The fork of a toy loader is tilted by a rocker on the boom. Its pivot is an 8 mm axle between shoulders at 5.3 mm to each side of the middle plane. With the pivot as origin, x rearwards and z up, in mm, and the boom level:

The tilt link joins at (-8.5, 18) and leaves rearward, 33 degrees below level. The fork link joins at (9.7, -35) and leaves forward, 28 degrees above level. Both links are 4.2 thick, lie on the middle plane, and end in a 7.6 wide eye with a 4.2 hole. In work these angles to the rocker change by less than 20 degrees.

If a child lifts the toy by the fork, the tilt link pulls with 50 N and the fork link pushes with 20 N. Assembly should be quick and without loose pins. 100,000 a year.

Both links lie in the middle, so the rocker straddles them with two cheeks, about 4.8 mm apart. I mould it in ABS in one piece. Pegs of 4 mm on the cheeks' insides replace pins.

The pegs' tips are 1.6 mm apart, so each cheek bends by 1.3 mm as a 4.2 mm link is pushed in. The tips slope at 31 degrees toward where the links enter: the fork link at the rocker's lower end, the tilt link from the back, before its far end is fixed. A 1.7 mm web joins the cheeks along the front edge, since the tilt link leaves through the back. It stops about 15 mm short of each peg. Over that length a 2.6 mm cheek is strained by 1.5 x 2.6 x 1.3 / 15.5², about 2%, which ABS bears once.

Each upper peg takes 25 N about 1 mm from its cheek, or 4 MPa, if the eye bears on its full length. The tilt link pulls on the pegs' outer front side. Slopes toward the rocker's upper end would leave only about 0.4 mm of each inside the eye there, and under 0.1 mm of one when the link lies against the other cheek, so that the link could slip off. With the slopes at the back it pulls on the full 1.3 mm, and on 1.0 mm of one peg when it lies against the other cheek. The hub is bored 8.4, and the cheeks are 10 mm over all there, to turn freely between the shoulders.

The model, in CadQuery:

```python
"""Rocker. Two cheeks with raised ears, joined by a web along the front edge.

Drawn about its pivot, but turned by 108 degrees from its place on the toy: here x runs up along the rocker, and z forward.
"""

import math
import cadquery as cq

DEEP_DRAFT = 0.6
SHUT_OFF = 3
SIDES = (-1, 1)
AXLE_D = 8
ROCKER_AT = (-20, 120.5)
ROCKER_TOP = (-28.5, 138.5)
ROCKER_FOOT = (-10.3, 85.5)
CLEVIS_Y = (2.4, 5.6)
ROCKER_Y = 5
ROCKER_TURN = 108
ROCKER_WEB = (-21, 4)
PIVOT_D = 4
ROCKER_PEG_Y = 0.8  # the links' eyes are sprung in between the rocker's pegs, which bends its cheeks by 1.3


def turn(point, angle):
    """A point of a sketch, turned anticlockwise."""
    c, s = math.cos(math.radians(angle)), math.sin(math.radians(angle))
    return point[0] * c - point[1] * s, point[0] * s + point[1] * c


def seen_from(origin, point, angle=0):
    """A place on the vehicle's side, in the frame of a piece that is drawn about origin and turned by angle."""
    return turn((point[0] - origin[0], point[1] - origin[1]), -angle)


def wrap(plane, circles):
    """A taut line round circles (u, v, radius), taken anticlockwise, drawn on a workplane."""
    normals = []
    for a, b in zip(circles, circles[1:] + circles[:1]):
        du, dv = b[0] - a[0], b[1] - a[1]
        normals.append(math.atan2(dv, du) - math.acos((a[2] - b[2]) / math.hypot(du, dv)))
    line = plane
    for k, (u, v, radius) in enumerate(circles):
        come = normals[k - 1]
        sweep = (normals[k] - come) % (2 * math.pi)
        start, crown, end = (
            (u + radius * math.cos(way), v + radius * math.sin(way))
            for way in (come, come + sweep / 2, come + sweep)
        )
        line = line.lineTo(*start) if k else line.moveTo(*start)
        line = line.threePointArc(crown, end)
    return line.close()


def taper(half, start, end, draft=DEEP_DRAFT):
    """All within half of the middle plane at the height start, narrowing by draft toward the height end."""
    far = half - abs(end - start) * math.tan(math.radians(draft))
    return (
        cq.Workplane("YZ", origin=(-200, 0, 0))
        .polyline([(-half, start), (half, start), (far, end), (-far, end)])
        .close()
        .extrude(450)
    )


ROCKER_EYES = [seen_from(ROCKER_AT, point, ROCKER_TURN) for point in (ROCKER_TOP, ROCKER_FOOT)]


def rocker_plate(half, inset=0):
    """The rocker's outline, moved inward by inset, filled to half on both sides of the middle plane."""
    circles = [(*ROCKER_EYES[0], 4.4 - inset), (0, 0.6, 6.8 - inset), (*ROCKER_EYES[1], 4.4 - inset), (0, -0.6, 6.8 - inset)]
    return wrap(cq.Workplane("XZ", origin=(0, half, 0)), circles).extrude(2 * half)


def web_span(low):
    """The room between the web's ends, from that height up; they lean, so that the mould shuts off there."""
    start, end = ROCKER_WEB
    lean = lambda z: z * math.tan(math.radians(SHUT_OFF + 1))
    return (
        cq.Workplane("XZ", origin=(0, 6, 0))
        .polyline([(start + lean(low), low), (end - lean(low), low), (end - lean(12), 12), (start + lean(12), 12)])
        .close()
        .extrude(12)
    )


def rocker_slot():
    """Drafted toward the web, and both ways from the pegs beyond its ends."""
    ends = (
        cq.Workplane("XY")
        .box(90, 10, 10)
        .translate((-5, 0, 7))
        .intersect(taper(CLEVIS_Y[0] + 0.3, 32, 1))
        .cut(web_span(1))
    )
    return taper(CLEVIS_Y[0] + 0.3, -28, 28).union(ends)


def rocker_peg(at, s):
    """Its tip slopes at 31 degrees toward where the link comes in: the back at the top, where the link pulls on the outer front side, and the rocker's end at the foot."""
    slope = [(-3, 4), (-3, ROCKER_PEG_Y), (0, ROCKER_PEG_Y), (2.5, ROCKER_PEG_Y + 1.5), (2.5, 4)]
    if at[0] > 0:
        tip = (
            cq.Workplane("YZ", origin=(at[0] - 3, 0, 0))
            .polyline([(s * y, at[1] - x) for x, y in slope])
            .close()
            .extrude(6)
        )
    else:
        tip = (
            cq.Workplane("XY", origin=(0, 0, -10))
            .polyline([(at[0] - x, s * y) for x, y in slope])
            .close()
            .extrude(20)
        )
    return cq.Workplane("XZ").moveTo(*at).circle(PIVOT_D / 2).extrude(-s * 3).intersect(tip)


(top, _), (foot, _) = ROCKER_EYES
between_ears = cq.Workplane("XY").box(top - foot - 12, 18, 24).translate(((top + foot) / 2, 0, 0))
ears = rocker_plate(CLEVIS_Y[1]).cut(between_ears)
web = rocker_plate(3).cut(rocker_plate(4, 1.7)).intersect(web_span(1))
bore = cq.Workplane("XZ", origin=(0, 9, 0)).circle((AXLE_D + 0.4) / 2).extrude(18)

rocker = rocker_plate(ROCKER_Y).union(ears).cut(rocker_slot().cut(web)).cut(bore)
for at in ROCKER_EYES:
    for s in SIDES:
        rocker = rocker.union(rocker_peg(at, s))

result = rocker
```
